This is the lower half of a pool-floor robot. It takes in and holds the dirt, and carries the wheels. Heights are from the pool floor, x is the way of travel, y the axle, both from the middle.

- Side wheels: 80 across, axle at x = 0, height 40, tyres from y = ±142 to ±167. Each runs on a 12 mm pin that reaches in to y = ±128; 300 N at one tyre.
- End rollers: 8 mm fork stems at x = ±146, carried between heights 40 and 50, turning 15° each way.
- A box of 128 x 90 hangs in the middle down to height 18 and must be reachable from below.
- A filter frame of 324 x 294 lies on the rim at height 58.
- Two inlets, 100 long, on opposite sides of the middle; dirt must not fall back. A flap shuts each, on a 3 mm pin at x = ±108.6, height 25.5, and a soft scraper hangs beside it on three 3 mm studs.
- Ballast: 120 x 32 x 12 each side, kept dry.
- Two latches lift it, 50 N a side, on 3 mm pins at y = ±163.7, height 43. Each swings open 27°, until its two heels meet stops on this part.
- Lifted out, it drains through the floor. Each of the four drains has a rubber flap below, on two 3 mm studs, and above it a mesh in a welded frame of 28 x 49, which keeps the dirt in.
- Pool water and sun; 100,000 a year.

One moulding can hold all these places true to each other, and at 100,000 a year the mould is worth it. ASA stands sun and pool water. The walls are 2.5 mm, those of the inlets 2 mm, with 1.2° of draft outside.

The hard load is 300 N on a tyre whose middle is 14.5 mm outside the well's wall. A thin wall would bend, so each pin gets a socket 12 mm deep in a pedestal, with a gusset above it. Slides draw the sockets and the wheel wells, and four small ones along x draw the holes for the latch pins.

The box hangs in an open well of 136 × 98 mm, whose top edge also supports the filter. Each inlet is a chimney that ends 11.5 mm above the inner floor, so settled dirt stays below its lip; its flap holds back what still floats when the suction stops. Sixteen slots of 20 × 7 mm drain the floor, in four groups with 2 mm bars between them; the mesh over each group holds the dirt.

The ballast pockets have 0.3 mm of room round the steel and a step for a welded cover.

The model, in CadQuery:

```python
"""Tray."""

import math
import cadquery as cq

WALL = 2.5
DRAFT = 1.0
FINE_DRAFT = 0.5  # ribs, bosses and bores
BOSS_D = 6.5
PILOT_D = 2.35
BIG_PILOT_D = 2.8
TRAY_PLAN = (162, 147, 600, 800, 75)
TRAY_BOTTOM, TRAY_TOP, TRAY_DRAFT, TRAY_EDGE_R = 10, 58, 1.2, 5
FLOOR = TRAY_BOTTOM + WALL
CORNER_X, CORNER_Y, CORNER_DEPTH = 95, 99, 3  # the four corners are set back
AXLE_Z = 40
WELL_Y, WELL_R, WELL_FLARE = 140, 42.5, 5  # back wall, radius and flare of a wheel well
FENDER_Y, FENDER_R = 167, 51.5  # face of the ring round a wheel
SOCKET_DEPTH, SEAT_R = 12, 8.5  # a wheel pin's socket behind the well's wall, and the pedestal round it
STUB_D, STUB_END = 7.5, 2  # the screw boss in that socket ends so far outside the wall
SHAFT_OPENING = (136, 98, 14)  # the central well that the sealed box hangs in
INLET_X, INLET_Y, INLET, INLET_TOP = 92, -58, (18, 100), 24
INLET_WALL = 2
INLET_AXIS_X = 108.6
INLET_FLAP_LENGTH, INLET_PIN_D, INLET_LUG_TOP = 105, 3, 27.3
INLET_LUGS = (1.6, 8.5)
INLET_SCREWS = [(INLET_AXIS_X + 5.2, INLET_Y + s * (INLET_FLAP_LENGTH / 2 + INLET_LUGS[1])) for s in (-1, 1)]
SCRAPER_X = 76
SCRAPER_STUDS = (-40, 0, 40)
DRAIN_X = 120
DRAIN_Y = 50
DRAIN_STUDS = (-13, 13)
DRAIN_SLOT, DRAIN_SLOTS, DRAIN_PITCH = (20, 7), 4, 9
SCREEN_X = 137
SCREEN_PEG_Y = 21.7
SCREEN_PEG_D = 2.4
STUD_D = 3
BALLAST, BALLAST_R, BALLAST_Y = (120, 32, 6), 4, 96  # two plates a side sink the robot and hold it down against the water jet that drives it
BALLAST_TOP, COVER, COVER_LAP = FLOOR + 2 * BALLAST[2], 2, 1.6  # each pair is sealed in under a welded cover
ROLLER_X = 146
TUNNEL_X, TUNNEL_HALF, TUNNEL_TOP, TUNNEL_R = 123, 21, 41, 12  # the arched recess of a roller
STEM_D, STEM_SEAT, STEM_TOP, STEER = 8, 40, 50, 15
PEG_R, PEG_D, PEG_ARC = 9.4, 2.6, 10  # the fork's stop peg: radius, width and half angle
STEM_SQUEEZED = 1.2  # height of the 1.5 friction ring as fitted
LATCH_Y, LATCH_Z, LATCH_HALF, LATCH_OPENS = 163.7, 43, 3.3, 27  # hinge axis, half depth, swing
LATCH_FOOT = (60, 79.5)
LATCH_DROP = 4.5
LATCH_PIN_D = 3
HEEL_X, HEEL = 65, (8, 9, 3)  # a latch's two heels: width, reach behind the hinge, thickness
STOP_Z = LATCH_Z + HEEL[1] * math.sin(math.radians(LATCH_OPENS)) - (LATCH_DROP - HEEL[2]) * math.cos(math.radians(LATCH_OPENS))
STOP, STOP_END = (8, 3), HEEL_X + HEEL[0] / 2 + 0.5  # the tray's shelves that the heels meet: depth and thickness
WHEEL_PIN_D = 12


def slope(angle):
    return math.tan(math.radians(angle))


def flank(y):
    """The upright plane y from the middle on the -y side; it looks outward."""
    return cq.Workplane("XZ", origin=(0, -y, 0))


def paired(spots):
    """The spots, and the same after half a turn about z."""
    return [*spots, *((-x, -y) for x, y in spots)]


def both(body):
    """The body, and the same after half a turn about z."""
    return body.union(body.rotate((0, 0, 0), (0, 0, 1), 180))


def spread(body, z, spots):
    """Copies of a body on the spots at a level."""
    copies = [body.val().moved(cq.Location((x, y, z))) for x, y in spots]
    return cq.Workplane(obj=cq.Compound.makeCompound(copies))


def trimmed(body, origin, normal):
    """The part of a body on the side of a plane that its normal points to."""
    plane = cq.Plane(origin, (1, 0, 0), normal)
    return body.intersect(cq.Workplane(plane).box(500, 500, 500, centered=(True, True, False)))


def between(near, far):
    """The solid between two outlines."""
    return cq.Workplane(obj=cq.Solid.makeLoft([near.val(), far.val()]))


def pin(d, length, taper, start, way):
    """A round pin that narrows along its way by the taper."""
    start, way = cq.Vector(*start), cq.Vector(*way)
    if taper:
        solid = cq.Solid.makeCone(d / 2, d / 2 - length * slope(taper), length, start, way)
    else:
        solid = cq.Solid.makeCylinder(d / 2, length, start, way)
    return cq.Workplane(obj=solid)


def discs(z, spots, d, amount, taper=0):
    """Upright pins from a level, up or down."""
    return spread(pin(d, abs(amount), taper, (0, 0, 0), (0, 0, amount)), z, spots)


def panes(z, spots, width, height, amount, taper=0, radius=0, grow=0):
    """Upright blocks from a level, up or down, with round corners if a radius is given, grown all round by grow."""
    def outline(grow):
        sketch = cq.Sketch().rect(width + 2 * grow, height + 2 * grow)
        return sketch.vertices().fillet(radius + grow) if radius else sketch

    end = outline(grow - abs(amount) * slope(taper)).moved(cq.Location((0, 0, amount)))
    return spread(cq.Workplane().placeSketch(outline(grow), end).loft(), z, spots)


def oval(z, sizes, inset=0):
    """A rounded rectangle with bowed ends and sides: eight tangent arcs."""
    a, b, r_end, r_side, r_corner = (size - inset for size in sizes)
    end, side = cq.Vector(a - r_end, 0), cq.Vector(0, b - r_side)
    span, reach_end, reach_side = (side - end).Length, r_end - r_corner, r_side - r_corner
    along = (reach_end ** 2 - reach_side ** 2 + span ** 2) / (2 * span)
    way = (side - end).normalized()
    corner = end + way * along + cq.Vector(-way.y, way.x) * math.sqrt(reach_end ** 2 - along ** 2)
    p, q = end + (corner - end).normalized() * r_end, side + (corner - side).normalized() * r_side
    m = corner + ((p + q) * 0.5 - corner).normalized() * r_corner
    return (
        cq.Workplane(origin=(0, 0, z))
        .moveTo(p.x, -p.y)
        .threePointArc((a, 0), (p.x, p.y))
        .threePointArc((m.x, m.y), (q.x, q.y))
        .threePointArc((0, b), (-q.x, q.y))
        .threePointArc((-m.x, m.y), (-p.x, p.y))
        .threePointArc((-a, 0), (-p.x, -p.y))
        .threePointArc((-m.x, -m.y), (-q.x, -q.y))
        .threePointArc((0, -b), (q.x, -q.y))
        .threePointArc((m.x, -m.y), (p.x, -p.y))
        .close()
    )


def tray_body(depth=0.0):
    """The tray's bowl with its set-back corners, as a solid, depth under its outer surface."""
    def bowl(inset):
        top, bottom = TRAY_TOP + depth, TRAY_BOTTOM + depth
        inset -= depth * slope(TRAY_DRAFT)
        solid = between(oval(top, TRAY_PLAN, inset), oval(bottom, TRAY_PLAN, inset + (top - bottom) * slope(TRAY_DRAFT)))
        return solid.faces("<Z").edges().fillet(TRAY_EDGE_R - depth)

    spots = [(sx * (CORNER_X + 50), sy * (CORNER_Y + 50)) for sx in (-1, 1) for sy in (-1, 1)]
    corners = panes(0, spots, 100, 100, 70, 2, grow=depth).cut(bowl(depth + CORNER_DEPTH))
    return bowl(depth).cut(corners)


def well_outline(y, grow=0):
    """A wheel well seen from the side: round above the axle, flared below."""
    r = WELL_R + grow
    return (
        flank(y)
        .moveTo(-r, AXLE_Z)
        .threePointArc((0, AXLE_Z + r), (r, AXLE_Z))
        .lineTo(r + WELL_FLARE, 0)
        .lineTo(-r - WELL_FLARE, 0)
        .close()
    )


def tunnel(grow=0):
    """The arched recess of the +x roller, open below and at the end."""
    solid = panes(0, [(TUNNEL_X + 29, 0)], 60, 2 * TUNNEL_HALF + 2, TUNNEL_TOP + grow, 3, grow=grow)
    return solid.faces(">Z").edges("|X").fillet(TUNNEL_R + grow)


def wheel_well():
    return between(well_outline(WELL_Y), well_outline(WELL_Y + 40, 40 * slope(DRAFT)))


def axle_seat():
    """The pedestal that holds the -y wheel pin, as a solid."""
    r = SEAT_R
    seat = (
        flank(WELL_Y)
        .moveTo(-r, AXLE_Z)
        .threePointArc((0, AXLE_Z + r), (r, AXLE_Z))
        .lineTo(r + 1, 0)
        .lineTo(-r - 1, 0)
        .close()
        .extrude(-SOCKET_DEPTH - 5)
    )
    return trimmed(seat, (0, SOCKET_DEPTH + WALL - WELL_Y, AXLE_Z + SEAT_R), (0, -1, -slope(DRAFT)))


def axle_hollow():
    """The socket of the -y wheel pin round its screw boss, and the pocket that cores the pedestal out below it."""
    def pocket(depth):
        inset = depth * slope(DRAFT)
        top, half = AXLE_Z - SEAT_R - inset, SEAT_R - WALL - inset
        half_top = half + (AXLE_Z - top) / AXLE_Z
        return flank(WELL_Y - depth).polyline([(-half_top, top), (-half - 1, 0), (half + 1, 0), (half_top, top)]).close()

    r = WHEEL_PIN_D / 2
    socket = (
        cq.Workplane("XY", origin=(0, -WELL_Y, AXLE_Z))
        .polyline([(0, SOCKET_DEPTH), (r - 0.22, SOCKET_DEPTH), (r - 0.1, 0.5), (r + 0.3, 0), (0, 0)])
        .close()
        .revolve(360, (0, 0, 0), (0, 1, 0))
    )
    return between(pocket(0), pocket(SOCKET_DEPTH)).union(socket)


def tray_hood():
    """The hood over the -y wheel, its face ring, the lugs for the latch pins, and the shelves that stop the open latch."""
    ring = flank(FENDER_Y).center(0, AXLE_Z).circle(FENDER_R).extrude(-4)
    ring = trimmed(ring, (0, 3 - FENDER_Y, AXLE_Z), (0, -1, -slope(DRAFT)))
    hood = well_outline(WELL_Y, WALL + 0.5).extrude(FENDER_Y - WELL_Y).union(ring)
    hood = trimmed(hood, (0, 0, AXLE_Z), (0, 0, 1))
    lugs = [(s * (LATCH_FOOT[0] - 8.4), -LATCH_Y) for s in (-1, 1)]
    hood = hood.union(panes(AXLE_Z, lugs, 16, 2 * LATCH_HALF, 2 * (LATCH_Z - AXLE_Z), DRAFT))
    # each shelf reaches from a foot on the hood over a heel, and a cheek ties it to the lug
    y, start = LATCH_HALF + 0.5 + STOP[0] / 2 - LATCH_Y, WELL_R + 1
    shelves = [(s * (start + STOP_END) / 2, y) for s in (-1, 1)]
    feet = [(s * (start + 1.2), y - 0.5) for s in (-1, 1)]
    cheeks = [(s * (LATCH_FOOT[0] - 2.3), y - 0.5) for s in (-1, 1)]
    return (
        hood
        .union(panes(STOP_Z, shelves, STOP_END - start, STOP[0], STOP[1], DRAFT))
        .union(panes(STOP_Z, feet, 2.4, STOP[0] + 1, AXLE_Z - STOP_Z, FINE_DRAFT))
        .union(panes(STOP_Z, cheeks, 3.4, STOP[0] + 1, AXLE_Z - STOP_Z, DRAFT))
    )


def well_wall():
    """The wall that shuts the -y wheel well off from the dirt chamber."""
    wall = well_outline(WELL_Y - 5, WALL + 0.5).extrude(20)
    wall = trimmed(wall, (0, WALL - WELL_Y, TRAY_TOP), (0, -1, -slope(DRAFT)))
    return wall.intersect(tray_body(WALL / 2).union(panes(AXLE_Z, [(0, 2 - WELL_Y)], 120, 6, 60)))


def peg_outline(z, half_angle, width):
    """A curved band behind the +x fork's stem."""
    def at(radius, angle):
        return radius * math.cos(math.radians(angle)), radius * math.sin(math.radians(angle))

    inner, outer = PEG_R - width / 2, PEG_R + width / 2
    first, last = 180 - half_angle, 180 + half_angle
    return (
        cq.Workplane(origin=(ROLLER_X, 0, z))
        .moveTo(*at(outer, first))
        .threePointArc(at(outer, 180), at(outer, last))
        .tangentArcPoint(at(inner, last), relative=False)
        .threePointArc(at(inner, 180), at(inner, first))
        .tangentArcPoint(at(outer, first), relative=False)
        .close()
    )


def drain_slots():
    return [(SCREEN_X, s * DRAIN_Y + DRAIN_PITCH * (k - (DRAIN_SLOTS - 1) / 2)) for s in (-1, 1) for k in range(DRAIN_SLOTS)]


def stud_holes():
    return [(SCRAPER_X, INLET_Y + y) for y in SCRAPER_STUDS] + [(DRAIN_X, s * DRAIN_Y + y) for s in (-1, 1) for y in DRAIN_STUDS]


def make_tray():
    inlets, rollers = paired([(INLET_X, INLET_Y)]), paired([(ROLLER_X, 0)])
    tray = tray_body().cut(tray_body(WALL))

    # wheel wells, each with a pedestal, its gusset and a socket for the wheel pin
    gusset = panes(AXLE_Z, [(0, (SOCKET_DEPTH + WALL) / 2 - WELL_Y)], 2, SOCKET_DEPTH, TRAY_TOP - 1 - AXLE_Z, FINE_DRAFT)
    gusset = trimmed(gusset, (0, WALL + 2 - WELL_Y, TRAY_TOP - 1), (0, -1, -1))
    seat = trimmed(gusset.union(axle_seat()), (0, 0, FLOOR - 1), (0, 0, 1))
    tray = tray.union(both(well_wall())).union(both(seat)).union(both(tray_hood()))
    tray = tray.cut(both(wheel_well())).cut(both(axle_hollow()))
    stub = pin(STUB_D, SOCKET_DEPTH + STUB_END, FINE_DRAFT, (0, SOCKET_DEPTH - WELL_Y, AXLE_Z), (0, -1, 0))
    pilot = pin(BIG_PILOT_D, 12.5, FINE_DRAFT, (0, -WELL_Y - STUB_END, AXLE_Z), (0, 1, 0))
    tray = tray.union(both(stub)).cut(both(pilot))
    for x in (-1, 1):
        tray = tray.cut(both(pin(LATCH_PIN_D - 0.05, 11.5, 0, (x * LATCH_FOOT[0], -LATCH_Y, LATCH_Z), (-x, 0, 0))))

    # roller recesses, each with a bearing for the fork's stem and a slot for its stop peg
    tray = tray.union(both(tunnel(WALL).intersect(tray_body(WALL / 2)))).cut(both(tunnel()))
    tray = tray.union(discs(TUNNEL_TOP + 1, rollers, STEM_D + 4.8, STEM_TOP - STEM_SQUEEZED - TUNNEL_TOP - 1, DRAFT))
    tray = tray.union(discs(STEM_SEAT, rollers, STEM_D + 4.6, 2))
    tray = tray.cut(discs(STEM_SEAT, rollers, STEM_D + 0.3, 12, FINE_DRAFT))
    slot = peg_outline(TUNNEL_TOP - 2, PEG_ARC + STEER - math.degrees(0.2 / PEG_R), PEG_D + 0.4)
    tray = tray.cut(both(slot.extrude(7)))

    # central well and inlet chimneys
    width, height, radius = SHAFT_OPENING
    tray = tray.union(panes(TRAY_TOP, [(0, 0)], width, height, FLOOR - 1 - TRAY_TOP, -DRAFT, radius, grow=WALL))
    tray = tray.cut(panes(TRAY_TOP, [(0, 0)], width, height, -TRAY_TOP, -DRAFT, radius))
    tray = tray.union(panes(INLET_TOP, inlets, *INLET, FLOOR - 1 - INLET_TOP, -DRAFT, 2, grow=INLET_WALL))
    tray = tray.cut(panes(INLET_TOP, inlets, *INLET, -INLET_TOP, -DRAFT, 2))

    # notched lugs for the inlet flaps' pins, and bosses for the screws whose flanges shut the outer notches
    lugs = paired([(INLET_AXIS_X + 0.5, INLET_Y + s * (INLET_FLAP_LENGTH / 2 + y)) for s in (-1, 1) for y in INLET_LUGS])
    tray = tray.union(panes(INLET_LUG_TOP, lugs, 9, 2.2, FLOOR - 1 - INLET_LUG_TOP, -FINE_DRAFT))
    tray = tray.union(discs(INLET_LUG_TOP, paired(INLET_SCREWS), BOSS_D, FLOOR - 1 - INLET_LUG_TOP, -FINE_DRAFT))
    tray = tray.cut(discs(INLET_LUG_TOP, paired(INLET_SCREWS), PILOT_D, FLOOR - INLET_LUG_TOP, FINE_DRAFT))
    notches = paired([(INLET_AXIS_X, INLET_Y)])
    tray = tray.cut(panes(INLET_TOP - 0.1, notches, INLET_PIN_D + 0.3, INLET_FLAP_LENGTH + 2 * INLET_LUGS[1] + 4, 5, -DRAFT))

    # pockets for the ballast, stepped for their covers
    pockets, plate = paired([(0, BALLAST_Y)]), BALLAST[:2]
    tray = tray.union(panes(BALLAST_TOP + COVER, pockets, *plate, FLOOR - 1 - BALLAST_TOP - COVER, -FINE_DRAFT, BALLAST_R, grow=COVER_LAP + 1.3))
    tray = tray.cut(panes(FLOOR, pockets, *plate, 2 * BALLAST[2] + COVER, -FINE_DRAFT, BALLAST_R, grow=0.3))
    tray = tray.cut(panes(BALLAST_TOP, pockets, *plate, COVER, -FINE_DRAFT, BALLAST_R, grow=COVER_LAP + 0.1))

    # drain slots, pegs for their screens, and countersunk holes for the rubber studs
    tray = tray.cut(panes(TRAY_BOTTOM, paired(drain_slots()), *DRAIN_SLOT, WALL, radius=2))
    pegs = paired([(SCREEN_X, s * DRAIN_Y + t * SCREEN_PEG_Y) for s in (-1, 1) for t in (-1, 1)])
    tray = tray.union(discs(FLOOR, pegs, SCREEN_PEG_D, WALL, 3))
    r = STUD_D / 2 + 0.05
    stud = (
        cq.Workplane("XZ")
        .polyline([(0, TRAY_BOTTOM), (r + 0.5, TRAY_BOTTOM), (r, TRAY_BOTTOM + 0.7), (r, FLOOR), (0, FLOOR)])
        .close()
        .revolve(360, (0, 0, 0), (0, 1, 0))
    )
    return tray.cut(spread(stud, 0, paired(stud_holes())))


result = make_tray()
```
